Design the rotor's plastic body for a 60 x 38 mm axial fan that turns at 13,000 rpm and should reach 450 Pa with the outlet shut. Datum: fan axis, z = 0 at the outlet face; air enters at z = 38. Seen from there, the rotor turns anticlockwise.

It joins two steel parts. One is a cup of 30.7 mm outside diameter, z = 13 to 34.4, with a 7 mm centre hole and six 2.6 mm holes at 6 mm radius. The other is a 3 mm shaft, knurled at its upper end, which lies at z = 34.4. Below, it bears on a bearing's inner ring, 4.6 mm across, at z = 29. A ring magnet, 29 mm outside and 25 inside, goes into the cup and needs a stop at z = 29.

The duct is 28.2 mm in radius at z = 3 and 28.5 at z = 35.5. Outside the cup, fixed parts reach z = 10.5. Inside it, the motor's windings reach z = 29.2, out to a radius of 10.5 mm, and the bearing and its tube reach z = 29. The motor inside needs some cooling air, and the finished rotor must be balanced in two planes. V-0 material; 200,000 a year.

Moulding the plastic over cup and shaft fixes them on one axis without a press fit. PBT-GF30 V0 is stiff enough to hold the tips near the duct.

There are three blades, each spanning 102 degrees. Together they cover 306 degrees, so they don't overlap along the axis and a two-plate mould can part along them. Tips at 27.6 mm leave 0.7 to 0.9 mm to the duct. The blades are 1.7 mm thick at mid-chord, measured along the axis, and thin toward both edges.

The hub is 34.2 mm across at its foot, with a 1.6 mm top. Plastic fills three of the cup's six holes and spreads into heads behind them, locking the cup. The other three stay open as vents. Three ribs inside give the magnet its stop.

Twelve pockets of 3.2 mm in the hub's top take balancing putty. The corner below the cup's rim serves as the second plane.

The model, in FreeCAD:

```python
"""Impeller."""

import math

import FreeCAD as App
import Part
from FreeCAD import Vector

EDGE = 0.5
DRAFT = 0.5
GAP = 0.1
FAN_H = 38
HUB_R, HUB_Z, HUB_TOP, HUB_WALL, HUB_ROUND, HUB_DRAFT = 17.1, 12, 36, 1.6, 5, 0.6
POCKETS, POCKET_R, POCKET_D = 12, 10.2, 3.2  # for balancing putty; the second plane is the corner under the yoke's rim
BLADES = 3
TIP_R = 27.6
BLADE_SPAN = 102
BLADE_SWEEP = 7
BLADE_T = 1.7
ROOT_FALL, TIP_FALL, CAMBER = (32, 13), (36, 9), 0.6  # heights at the loft's two ends, which lie past the blade's trimmed edges; for 13,000 rpm
SHAFT_D = 3
SHAFT_TOP = 34.4
SHAFT_CHAMFER = 0.3
RACE_D = 4.6
SLIP = 0.01
TUBE_TOP = 29
MAGNET_Z, MAGNET_D, MAGNET_T, MAGNET_H, GLUE = 13, 29, 2, 16, 0.05
YOKE_BORE, YOKE_T, YOKE_ROUND, YOKE_HOLE = MAGNET_D + 2 * GLUE, 0.8, 2.6, 7
STUD_R, STUD_D, STUD_HEAD, RIB_T = 6, 2.6, (4, 1), 1  # three of the yoke's six holes hold the hub, three vent the motor
SLOPE = math.tan(math.radians(DRAFT))
YOKE_TOP = HUB_TOP - HUB_WALL
JOURNAL_D = SHAFT_D - SLIP
SEAM = 107  # the angle of the turned faces' seams: behind a blade's root, and clear of the ribs
AXIS = Vector(0, 0, 1)


def turned(points, rounds=()):
    """A solid about Z from (radius, height) points; rounds: (point's index, radius)."""
    corners = [Vector(r, 0, z) for r, z in [*points, points[0]]]
    radii = dict(rounds)
    edges, here = [], corners[0]
    for i, corner in enumerate(corners[1:], 1):
        if i in radii:
            before = (corners[i - 1] - corner).normalize()
            after = (corners[i + 1] - corner).normalize()
            half = before.getAngle(after) / 2
            setback = radii[i] / math.tan(half)
            start, end = corner + before * setback, corner + after * setback
            middle = corner + (before + after).normalize() * (radii[i] / math.sin(half) - radii[i])
            edges += [Part.makeLine(here, start), Part.Arc(start, middle, end).toShape()]
            here = end
        else:
            edges.append(Part.makeLine(here, corner))
            here = corner
    solid = Part.Face(Part.Wire(edges)).revolve(Vector(0, 0, 0), AXIS, 360)
    return solid.rotated(Vector(0, 0, 0), AXIS, SEAM)


def polar(radius, angle, z=0):
    """The point at an angle in degrees."""
    return Vector(radius * math.cos(math.radians(angle)), radius * math.sin(math.radians(angle)), z)


def blade(under=False):
    """One cambered blade; under: all that lies below its middle surface."""
    root, stations = HUB_R - 1, 7
    sections = []
    for i in range(stations):
        s = i / (stations - 1)
        fall, t = (1 - CAMBER) * s + CAMBER * s * s, BLADE_T / 2 * (0.7 + 1.2 * s * (1 - s))
        a, b = [z0 + (z1 - z0) * fall for z0, z1 in (ROOT_FALL, TIP_FALL)]
        low, high = ((0, 0), (a, b)) if under else ((a - t, b - t), (a + t, b + t))
        angle = 2 - s * (BLADE_SPAN + BLADE_SWEEP + 4)
        points = [
            polar(root - 1, angle, low[0]),
            polar(TIP_R + 1, angle, low[1]),
            polar(TIP_R + 1, angle, high[1]),
            polar(root - 1, angle, high[0]),
        ]
        sections.append(Part.makePolygon([*points, points[0]]))
    loft = Part.makeLoft(sections, True, False, False, 8)

    tip_start, tip_end = polar(TIP_R, 0), polar(TIP_R, -BLADE_SPAN)
    root_end, root_start = polar(root, -BLADE_SWEEP - BLADE_SPAN), polar(root, -BLADE_SWEEP)
    outline = Part.Wire([
        Part.Arc(tip_start, polar(TIP_R, -BLADE_SPAN / 2), tip_end).toShape(),
        Part.makeLine(tip_end, root_end),
        Part.Arc(root_end, polar(root, -BLADE_SWEEP - BLADE_SPAN / 2), root_start).toShape(),
        Part.makeLine(root_start, tip_start),
    ])
    plan = Part.Face(outline).extrude(Vector(0, 0, FAN_H))
    middles = [corner + Vector(0, 0, FAN_H / 2) for corner in (tip_start, tip_end)]
    tips = [e for e in plan.Edges if any(e.CenterOfMass.distanceToPoint(m) < 0.01 for m in middles)]
    return loft.common(plan.makeFillet(2, tips))


def make_impeller():
    """Moulded over the yoke and the shaft's knurled end."""
    lean, seat = (HUB_TOP - HUB_Z) * math.tan(math.radians(HUB_DRAFT)), YOKE_BORE / 2 + YOKE_T
    shaft, nose, boss = JOURNAL_D / 2, RACE_D / 2, YOKE_HOLE / 2

    # below each blade the hub is drafted the other way
    land = blade(under=True).common(
        turned([(0, HUB_Z), (HUB_R + GAP, HUB_Z), (HUB_R + GAP + lean, HUB_TOP), (0, HUB_TOP)])
    )

    # three of these seat the magnet, and fan air through the motor
    under, step, top = YOKE_TOP - YOKE_T, MAGNET_D / 2 - MAGNET_T, MAGNET_Z + MAGNET_H
    t = RIB_T / 2 + (YOKE_TOP - MAGNET_Z) * SLOPE
    section = Part.makePolygon([
        Vector(0, -RIB_T / 2, MAGNET_Z),
        Vector(0, RIB_T / 2, MAGNET_Z),
        Vector(0, t, YOKE_TOP),
        Vector(0, -t, YOKE_TOP),
        Vector(0, -RIB_T / 2, MAGNET_Z),
    ])
    rib = Part.Face(section).extrude(Vector(seat, 0, 0)).common(
        turned([(STUD_R, under), (YOKE_BORE / 2, under), (YOKE_BORE / 2, top), (step, top), (step - 2, under - STUD_HEAD[1]),
                (STUD_R, under - STUD_HEAD[1])], [(1, YOKE_ROUND)])
    )

    part = turned([(0, HUB_TOP), (HUB_R - lean, HUB_TOP), (HUB_R, HUB_Z), (seat, HUB_Z), (seat, YOKE_TOP), (boss, YOKE_TOP),
                   (boss, YOKE_TOP - YOKE_T), (boss - GAP, TUBE_TOP + 1.5), (nose, TUBE_TOP + EDGE), (nose, TUBE_TOP), (shaft, TUBE_TOP),
                   (shaft, SHAFT_TOP - SHAFT_CHAMFER), (shaft - SHAFT_CHAMFER, SHAFT_TOP), (0, SHAFT_TOP)],
                  [(1, HUB_ROUND), (4, YOKE_ROUND + YOKE_T)])
    features = [blade(), land, rib]
    for z, d, h in ((YOKE_TOP, STUD_D, YOKE_T), (YOKE_TOP - YOKE_T, *STUD_HEAD)):
        features.append(Part.makeCylinder(d / 2, h, Vector(STUD_R, 0, z - h)))
    for feature in features:
        for i in range(BLADES):
            part = part.fuse(feature.rotated(Vector(0, 0, 0), AXIS, i * 360 / BLADES))

    pockets = [
        Part.makeCylinder(POCKET_D / 2, HUB_WALL, polar(POCKET_R, i * 360 / POCKETS, YOKE_TOP))
        for i in range(POCKETS)
    ]
    vents = [
        Part.makeCylinder(STUD_D / 2, HUB_WALL, polar(STUD_R, (i + 0.5) * 360 / BLADES, YOKE_TOP))
        for i in range(BLADES)
    ]
    return part.cut(pockets + vents).removeSplitter()


result = make_impeller()
Part.show(result)
```
